When a drone's battery slides home, its plug runs into a power socket, and something has to hold that socket still, yet let it shift 0.5 mm each way to find the plug. That is your piece. Datum: deck top at the aircraft's middle, x aft, y right. The socket's body is 10 wide, 21 high and 22 long, centred on y 45, z 29.5, with its mouth at x 45.3, facing aft. Two lugs at its rear end, 2 thick and 6 wide, make it 25 high there. It arrives from ahead, leads already soldered on. Keep clear of a rail (y 39 to 48.5, 9 high), a strapped battery whose side reaches y 37.5, its tray's rim (out to y 38.6, up to 15.5 high), the fuse on the battery's side (out to y 45.5, from 52.5 up), and the battery's plug housing, which comes forward to x 33.5. The deck is 2 mm thick and takes 2.9 by 9.5 tapping screws from below. Plugging and unplugging each take about 30 N. Make 120 a year.

The socket hangs over the rail, while the only free deck is outboard of it. So the holder is a foot at y 51 to 57 with an upright that reaches inward above the rail. I sinter it in PA12, which gives the stepped opening without tooling.

The opening is 11 by 22 mm, which gives the socket its 0.5 mm each way. The lugs lie in a recess 2.3 mm deep, and washers under two tapping screws close it from ahead. With 0.3 mm to spare the lugs are caught but not clamped. The side toward the battery is left open, because a wall there would take the strap's room; the upright ends 2.5 mm from the strap and 1.4 mm from the tray's rim, and its top, 49 mm above the deck, stays 3.5 mm below the fuse.

The 30 N acts 29.5 mm above the deck, so the foot runs forward as a tapering rib to x = 8. With screws at x 13 and 28, the more loaded one pulls about 30 × 29.5 / 19.3 = 46 N. The upright is 9 mm thick and ends 1.2 mm short of the plug housing.

The part in FreeCAD (millimetres):

```python
"""Socket holder; z = 0 lies 19 mm below the deck's top. The socket goes in from the front with its leads on, and floats; its two lugs lie between recesses and washers. The side toward the pack is open, to leave the straps room."""

import FreeCAD as App
import Part
from FreeCAD import Vector

PRINT_GAP = 0.3
PLATE_T = 2
FRAME_TOP = 17
DECK_Z = FRAME_TOP + PLATE_T
PACK = (155, 71, 71)
STRAP_T = 2
STRAP_ROOM = 2.5
RAIL_H = 9
XT90 = (10, 21)
XT90_Y = 45
XT90_Z = 48.5
MATE_X = 46
XT90_SOCKET_L = 22
XT90_FLANGE = (2, 6, 25)
MATE_GAP = 0.7
FLOAT = 0.5
SOCKET_BACK = MATE_X - MATE_GAP - XT90_SOCKET_L
HOLDER_T, HOLDER_FOOT, HOLDER_SCREWS, KEEPER_Z = 9, (8, 51, 57), [(13, 54), (28, 54)], 15.5


def outline(points):
    """A closed face through points (x, y, z)."""
    corners = [Vector(*p) for p in points]
    return Part.Face(Part.makePolygon(corners + corners[:1]))


toe, inner, outer = HOLDER_FOOT
top, over_rail, beside = XT90_Z + KEEPER_Z + 4, DECK_Z + RAIL_H + PRINT_GAP, PACK[1] / 2 + STRAP_T + STRAP_ROOM

profile = [(inner, DECK_Z), (outer, DECK_Z), (outer, top - 8), (inner, top), (beside, top), (beside, over_rail), (inner, over_rail)]
holder = outline([(SOCKET_BACK, y, z) for y, z in profile]).extrude(Vector(HOLDER_T, 0, 0))

profile = [(toe, DECK_Z), (SOCKET_BACK, DECK_Z), (SOCKET_BACK, XT90_Z), (toe, DECK_Z + 10)]
foot = outline([(x, inner, z) for x, z in profile]).extrude(Vector(0, outer - inner, 0))
holder = holder.fuse(foot).removeSplitter()

cuts = []
for length, width, height in ((HOLDER_T, *XT90), (XT90_FLANGE[0] + PRINT_GAP, *XT90_FLANGE[1:])):
    width, height = width + 2 * FLOAT, height + 2 * FLOAT
    cuts.append(Part.makeBox(length, width, height, Vector(SOCKET_BACK, XT90_Y - width / 2, XT90_Z - height / 2)))
for s in (1, -1):
    cuts.append(Part.makeCylinder(1.15, HOLDER_T, Vector(SOCKET_BACK, XT90_Y, XT90_Z + s * KEEPER_Z), Vector(1, 0, 0)))
for x, y in HOLDER_SCREWS:
    cuts.append(Part.makeCylinder(1.15, 9, Vector(x, y, DECK_Z)))

result = holder.cut(cuts).removeSplitter()
Part.show(result)
```
